An oil cylinder needs its accumulator, gauge and bleed point joined to the port on its top. The filling and relief valve has its own port underneath. Pressure peaks at 135 bar.

The port, 8 mm across, opens in a flat on the cylinder's head. The flat is 36.7 mm wide, and runs from 16 mm behind the port to 41 ahead of it. Two M8 threads, 15 deep, lie 18 mm ahead of the port and 10 to each side. The head is 88 across, and the flat is 40 from its axis.

The accumulator weighs 5.5 kg, is 150 across, and has an M18 x 1.5 stub 13 long. It must lie parallel to the cylinder, pointing backward. The gauge, 74 across, has an M12 x 1.5 stub 11 long and faces sideways. The bleed point is M10 x 1, 8 long, and belongs at the highest place above the flat. Oily, dusty surroundings; 60 a year.

One block with crossing holes replaces pipes and their joints. It is milled on all six sides from C45, 36 x 52 x 117 mm, which just fits the flat's width.

The height comes from the accumulator. Its port is 88 mm above the flat, so its axis is 128 from the cylinder's and its body clears the head by 128 - 75 - 44 = 9 mm. The gauge port is 39 above the flat, on the side.

A 9 mm oil way runs the full height and ends in the bleed thread at the top, where air collects. Both side ports run into it. That way and the two screw holes are drilled 60 deep from each end, as 117 is long for one drilling.

A recess 15 across and 1.5 deep in the foot takes an O-ring. At 135 bar it lifts the block with 177 x 13.5 = 2.4 kN, which two long M8 screws hold easily.

The model, in CadQuery:

```python
"""Manifold. z runs forward along the cylinder's axis, with the port at z = 371; -y is up, and the flat lies at y = -40."""

import math
import cadquery as cq

DRILL_POINT = 140

HEAD_FLAT = 40
PORT_AT = 371
MANIFOLD_HALF, MANIFOLD_FROM, MANIFOLD_TO, MANIFOLD_HIGH = 18, 356, 408, 117
MANIFOLD_HOLES = [(-10, 389), (10, 389)]
ACCUMULATOR_UP, GAUGE_UP = 128, 79


def pilot(d, depth, pitch):
    """Diameter and depth of the drill that goes ahead of a tap."""
    return d - pitch, depth + 2 * pitch


def tapped_port(plane, d, depth, pitch):
    """A tapped hole with its drill point, running inward from the plane's origin."""
    r, (drill, deep) = d / 2, pilot(d, depth, pitch)
    tip = deep + drill / 2 / math.tan(math.radians(DRILL_POINT / 2))
    tool = (
        cq.Workplane("XZ")
        .polyline([(0, 0), (r, 0), (r, -depth), (drill / 2, -depth), (drill / 2, -deep), (0, -tip)])
        .close()
        .revolve(360, (0, 0), (0, 1))
    )
    return cq.Workplane(obj=tool.val().moved(plane.location))


MANIFOLD_FOOT = cq.Workplane(cq.Plane((0, -HEAD_FLAT, 0), (-1, 0, 0), (0, 1, 0)))
MANIFOLD_TOP = cq.Workplane("XZ", origin=(0, -HEAD_FLAT - MANIFOLD_HIGH, 0))

block = (
    cq.Workplane("XZ", origin=(0, -HEAD_FLAT, (MANIFOLD_FROM + MANIFOLD_TO) / 2))
    .rect(2 * MANIFOLD_HALF, MANIFOLD_TO - MANIFOLD_FROM)
    .extrude(MANIFOLD_HIGH)
)

# top
block = (
    block.copyWorkplane(MANIFOLD_TOP)
    .pushPoints(MANIFOLD_HOLES)
    .hole(9)
    .copyWorkplane(MANIFOLD_TOP)
    .pushPoints([(0, PORT_AT)])
    .cboreHole(9, 10, 11)
)

# foot
block = (
    block.copyWorkplane(MANIFOLD_FOOT)
    .pushPoints([(0, PORT_AT)])
    .circle(15 / 2)
    .cutBlind(-1.5)
)

# accumulator port
under = cq.Plane((0, -ACCUMULATOR_UP, MANIFOLD_FROM), (1, 0, 0), (0, 0, -1))
block = block.cut(tapped_port(under, 18, 15, 1.5))

# gauge port
behind = cq.Plane((-MANIFOLD_HALF, -GAUGE_UP, PORT_AT), (0, -1, 0), (-1, 0, 0))
block = block.cut(tapped_port(behind, 12, 13, 1.5))

result = block
```
